A double gear is needed for the slow end of a servo's spur train. It turns on a fixed 2 mm steel pin. Heights are along that pin, from the servo's middle plane, and all gears have a 20 degree pressure angle.

- Output side: a gear of 13 teeth, module 0.9, 10.35 mm away, from -3.9 to -0.1 mm.
- Motor side: a pinion of 10 teeth, module 0.75, 11.25 mm away, from 0.2 to 3.3 mm.
- That pinion carries a wheel 17.2 mm across, whose underside is at 3.3 mm. It reaches over our gear to within 3 mm of the pin.
- Thrust faces of the housing: -4.1 and 3.2 mm.

With the output blocked, the gear transmits 0.12 N m. In normal work it turns at up to 340 rpm, greased. The quantity is 450,000 a year.

Centre distances give 10 teeth of module 0.9 below and 20 teeth of module 0.75 above. The small gear's teeth see 0.12 / 0.0045 = 27 N, the large one's 0.12 / 0.0075 = 16 N. On teeth this small that is a lot for plain acetal, so I use PA6 with 30 % glass, moulded in one piece.

The small gear runs from -3.9 to 0.2 mm, which lifts the large one 0.3 mm clear of the 13-tooth gear beneath it. The large one is 2.8 mm wide and ends at 3.0 mm, with 0.2 mm of end play at each thrust face.

Only 0.3 mm remains under the overhanging wheel, and a torn-off gate could scrape there. The gate therefore sits in a well 2.6 mm wide and 0.6 mm deep in the top face. The bore is 2.2 mm, for running clearance on the pin.

The part in FreeCAD (millimetres):

```python
"""Third cluster."""

import math
import FreeCAD as App
import Part
from FreeCAD import Vector

DRAFT = 1
ADDENDUM, DEDENDUM, BACKLASH, PRESSURE_ANGLE = 0.85, 1.2, 0.2, 20  # stub teeth, in modules
DRUM_Z = 19.8
GEAR_BORE = 2.2
MESHES = [(0.9, 20, 13), (0.9, 13, 10), (0.75, 20, 10), (0.6, 27, 9), (0.5, 40, 30), (0.5, 30, 10)]
LAYER_C = (0.2, 3.0)
LAYER_D = (-3.9, -0.1)
GATE_R, GATE_WAY, WELL_D, WELL_DEPTH = 3, 45, 2.6, 0.6  # where a gear runs close under its neighbour, its gate's vestige lies in a well


def polar(length, angle, z=0):
    return Vector(length * math.cos(math.radians(angle)), length * math.sin(math.radians(angle)), z)


def flank(module, teeth, radius):
    """Half the angle that an involute tooth takes at that radius."""
    base = module * teeth / 2 * math.cos(math.radians(PRESSURE_ANGLE))
    involute = lambda angle: math.tan(angle) - angle
    return math.degrees((math.pi - BACKLASH) / (2 * teeth) + involute(math.radians(PRESSURE_ANGLE)) - involute(math.acos(min(base / radius, 1))))


def toothed(teeth, side, z):
    """A gear's outline with a tooth on +x. side: (radius, half angle) from root to tip; the last three lie on the flank's arc."""
    edges = []
    for n in range(teeth):
        turn = 360 * n / teeth
        rise, fall = ([polar(r, turn + way * angle, z) for r, angle in side] for way in (-1, 1))
        fall.reverse()
        if len(side) > 3:
            edges.append(Part.LineSegment(rise[0], rise[1]).toShape())
        edges.append(Part.Arc(*rise[-3:]).toShape())
        edges.append(Part.LineSegment(rise[-1], fall[0]).toShape())
        edges.append(Part.Arc(*fall[:3]).toShape())
        if len(side) > 3:
            edges.append(Part.LineSegment(fall[-2], fall[-1]).toShape())
        following = polar(side[0][0], 360 * ((n + 1) % teeth) / teeth - side[0][1], z)
        edges.append(Part.LineSegment(fall[-1], following).toShape())
    return Part.Face(Part.Wire(edges))


def flank_radii(module, teeth):
    pitch = module * teeth / 2
    root, tip, base = pitch - DEDENDUM * module, pitch + ADDENDUM * module, pitch * math.cos(math.radians(PRESSURE_ANGLE))
    start = base if base > root + 0.1 * module else root
    return [root] * (start > root) + [start, (start + tip) / 2, tip]


def spur(module, teeth, z0, z1):
    side = [(r, flank(module, teeth, r)) for r in flank_radii(module, teeth)]
    return toothed(teeth, side, z0).extrude(Vector(0, 0, z1 - z0))


def train_gear(*rims, bore=GEAR_BORE, well=False):
    """A gear or cluster on a steel pin, from rims of (module, teeth, z0, z1)."""
    gear = spur(*rims[0])
    for rim in rims[1:]:
        gear = gear.fuse(spur(*rim)).removeSplitter()
    if well:
        top = rims[-1][-1]
        floor_r = WELL_D / 2 - WELL_DEPTH * math.tan(math.radians(DRAFT))
        gear = gear.cut(Part.makeCone(WELL_D / 2, floor_r, WELL_DEPTH, polar(GATE_R, GATE_WAY, top), Vector(0, 0, -1)))
    return gear.cut(Part.makeCylinder(bore / 2, 2 * DRUM_Z, Vector(0, 0, -DRUM_Z)))


result = train_gear((MESHES[1][0], MESHES[1][2], LAYER_D[0], LAYER_C[0]), (*MESHES[2][:2], *LAYER_C), well=True)
Part.show(result)
```
